Turning this piece with a screwdriver sets an air tool's speed. It stands upright above the throttle valve; z is height above the tool's axis.

- Housing bore: 14 mm from z = -6 to 8.5, widening to 15 mm at z = 9.4 and from there to the housing's top at z = 18.8. Above that, the grip leaves a well 19 mm across.
- Air at 6.3 bar arrives through a 6.5 mm drilling from one side at z = 0 and leaves downward.
- Below is a valve bush, up to z = -4.6. The valve's head, 9 mm across, rises to z = -0.9 and its 4.5 mm pin to z = 1.4.
- The valve's spring, 6.2 mm across, pushes up against this piece at z = 11.4.
- A fixed screw with a 2.5 mm point reaches in from the side at z = 12.5, to 5.7 mm from the centre, to retain it.
- The grip's surface is at z = 23.4; nothing may stand above it.
- The speed should spread over about a quarter turn and stay set.
- 20,000 a year.

It is a hollow plug, turned from brass and nickel plated. A 4.5 mm port in its side faces the inlet drilling at full speed. Turning the plug moves the port away. Beside it a 1 mm slit, sawn to 5 mm from the centre, breaks into the hollow over about 60 degrees, so the flow fades and doesn't stop at once.

The hollow is 11.5 mm wide up to z = 4, which clears the valve's head, and 7 mm above that, where it guides the spring. The narrower part leaves 2.3 mm of wall under the O-ring's groove. That O-ring seals the bore, and its friction keeps the setting.

Air pushes the plug out with about 97 N. The retaining screw's point stands in a groove 2.6 mm wide, which holds the plug and lets it turn. The 16 mm domed head ends at z = 23, just below the grip's surface, with a driver slot and a dot to read.

The part in FreeCAD (millimetres):

```python
"""Regulator. It lies along X here: x is the brief's z, the height above the tool's axis."""

import math

import FreeCAD as App
import Part
from FreeCAD import Vector

SEAL_GROOVE_W = 2
SEAT_Z = -4.6
REGULATOR_D, COLLAR_D, REGULATOR_GROOVE, RETAINER_GROOVE = 13.92, 14.85, (5.5, SEAL_GROOVE_W, 11.6), (11.2, 2.6, 10.4)
REGULATOR = [(SEAT_Z + 0.3, 13.4), (SEAT_Z + 0.6, REGULATOR_D), (10, REGULATOR_D), (10, COLLAR_D), (19.3, COLLAR_D), (19.3, 16), (20.8, 16)]
REGULATOR_INSIDE = [(REGULATOR[0][0], 11.5), (4, 11.5), (4, 7), (11.4, 7)]
REGULATOR_PORT, SLIT_W, SLIT_FLOOR, SLIT_ANGLE = 4.5, 1, 5, 45  # the slit beside the port spreads the speeds over a quarter turn
DOME_TOP, DRIVER_W, DRIVER_DEPTH, DRIVER_ANGLE, DOT_D, DOT_R, DOT_Z = 23, 1, 1.8, 35, 1, 5.5, 21.3

ORIGIN = Vector(0, 0, 0)
X_AXIS = Vector(1, 0, 0)


def turned(outline):
    """A solid of revolution about X."""
    points = [(outline[0][0], 0), *[(x, d / 2) for x, d in outline], (outline[-1][0], 0)]
    wire = Part.makePolygon([Vector(x, y, 0) for x, y in points + points[:1]])
    return Part.Face(wire).revolve(ORIGIN, X_AXIS, 360)


def rod(d, x0, x1, y=0):
    return Part.makeCylinder(d / 2, x1 - x0, Vector(x0, y, 0), X_AXIS)


def groove(x, width, d):
    """What a turned groove (x, width, root diameter) takes away."""
    return rod(d + 8, x, x + width).cut(rod(d, x - 1, x + width + 1))


DOME_R = ((REGULATOR[-1][1] / 2) ** 2 + (DOME_TOP - REGULATOR[-1][0]) ** 2) / (2 * (DOME_TOP - REGULATOR[-1][0]))
DOME_MID_Y = REGULATOR[-1][1] / 4
DOME_MID = Vector(DOME_TOP - DOME_R + math.sqrt(DOME_R**2 - DOME_MID_Y**2), DOME_MID_Y, 0)

points = [Vector(DOME_TOP, 0, 0), Vector(REGULATOR[0][0], 0, 0), *[Vector(x, d / 2, 0) for x, d in REGULATOR]]
dome = Part.Arc(points[-1], DOME_MID, points[0]).toShape()
profile = Part.Wire(Part.makePolygon(points).Edges + [dome])
regulator = Part.Face(profile).revolve(ORIGIN, X_AXIS, 360)
regulator = regulator.cut(groove(*REGULATOR_GROOVE)).cut(groove(*RETAINER_GROOVE)).cut(turned(REGULATOR_INSIDE))

port = Part.makeCylinder(REGULATOR_PORT / 2, 10, ORIGIN, Vector(0, 0, -1))
slit = Part.makeBox(SLIT_W, REGULATOR_D, 4, Vector(-SLIT_W / 2, -REGULATOR_D / 2, -SLIT_FLOOR - 4))
slit.rotate(ORIGIN, X_AXIS, SLIT_ANGLE)
driver = Part.makeBox(2 * DRIVER_DEPTH, 20, DRIVER_W, Vector(DOME_TOP - DRIVER_DEPTH, -10, -DRIVER_W / 2))
driver.rotate(ORIGIN, X_AXIS, DRIVER_ANGLE)
dot = rod(DOT_D, DOT_Z, DOME_TOP, -DOT_R)

result = regulator.cut(port).cut(slit).cut(driver).cut(dot)
Part.show(result)
```
